A feeder's bracket slides up and down this upright and is clamped where the user wants it.

Measured from the column's lower end:
- The base grips the first 123 mm in a 58 mm H7 bore.
- A cap with a 58 mm bore sits on the top; its socket runs from 517 to 534 mm.
- The bracket's 58 mm bore slides between base and cap.
- A key in the bracket keeps it from turning. Its tongue is 7.96 mm wide and 27 mm long with round ends, and its tip is 25.4 mm from the axis. Its middle travels from 156 to 406 mm.
- Bending up to 826 N m. Torque up to 576 N m, of which the bracket's clamp takes about 190 and the key the rest.
- Moved daily, in wood dust. 300 a year.

Three bores share one diameter, so a plain tube does the job: S235, sawn to 534 mm, skimmed and ground to 57.97 mm so that it slides in H7 bores and still clamps.

The inside is 42 mm. The 8 mm wall leaves 4 mm under the keyway, and the section there carries 826 N m at about 63 MPa.

The keyway is 8 mm wide and 4 mm deep, from 140.5 to 421.5 mm. That is 2 mm more than the tongue needs at each end, so the bracket meets base or cap before the key meets the slot's end. It also starts above the base's grip.

The key's share is 386 N m at 27 mm, or 14.3 kN on 63 mm² of flank: about 225 MPa. That is close to the steel's 235 MPa yield, so the bracket's clamp must always be tightened. Both ends are chamfered by 1 mm to enter the bores.

The model, in CadQuery:

```python
"""Column."""

import cadquery as cq

RUN = 0.04

ARM_Z = 350
LIFT_RANGE = (-115, 135)
TUBE, TUBE_INSIDE = 58, 42
TUBE_FIT = TUBE - 0.03  # ground g6, in H7 bores
GUIDE_SLOT = 8
GUIDE_DEPTH = 4
GUIDE_PLUG = 28
GUIDE_TONGUE = (GUIDE_PLUG - 1, GUIDE_SLOT - RUN)
GUIDE_REACH = (GUIDE_TONGUE[0] - GUIDE_TONGUE[1]) / 2
COLUMN_FOOT = 20
SLEEVE_Z = (-92, 52)
COLUMN_GUIDE_Z = -59
CAP_SOCKET = 17
COLUMN_CAP_Z = ARM_Z + SLEEVE_Z[1] + LIFT_RANGE[1]
COLUMN_LENGTH = COLUMN_CAP_Z + CAP_SOCKET - COLUMN_FOOT
COLUMN_KEYWAY = [ARM_Z + COLUMN_GUIDE_Z - COLUMN_FOOT + z for z in (LIFT_RANGE[0] - GUIDE_REACH - 2, LIFT_RANGE[1] + GUIDE_REACH + 2)]


def keyseat(d, width, middle, length, depth):
    """A round-ended slot on the +x side of a shaft along z."""
    return (
        cq.Workplane("YZ", origin=(d / 2 - depth, 0, middle))
        .slot2D(length, width, 90)
        .extrude(8)
    )


length = COLUMN_LENGTH
slot = COLUMN_KEYWAY

tube = (
    cq.Workplane("XY")
    .circle(TUBE_FIT / 2)
    .circle(TUBE_INSIDE / 2)
    .extrude(length)
    .faces("<Z or >Z")
    .edges()
    .chamfer(1)
    .cut(keyseat(TUBE, GUIDE_SLOT, sum(slot) / 2, slot[1] - slot[0] + GUIDE_SLOT, GUIDE_DEPTH))
)

result = tube
```
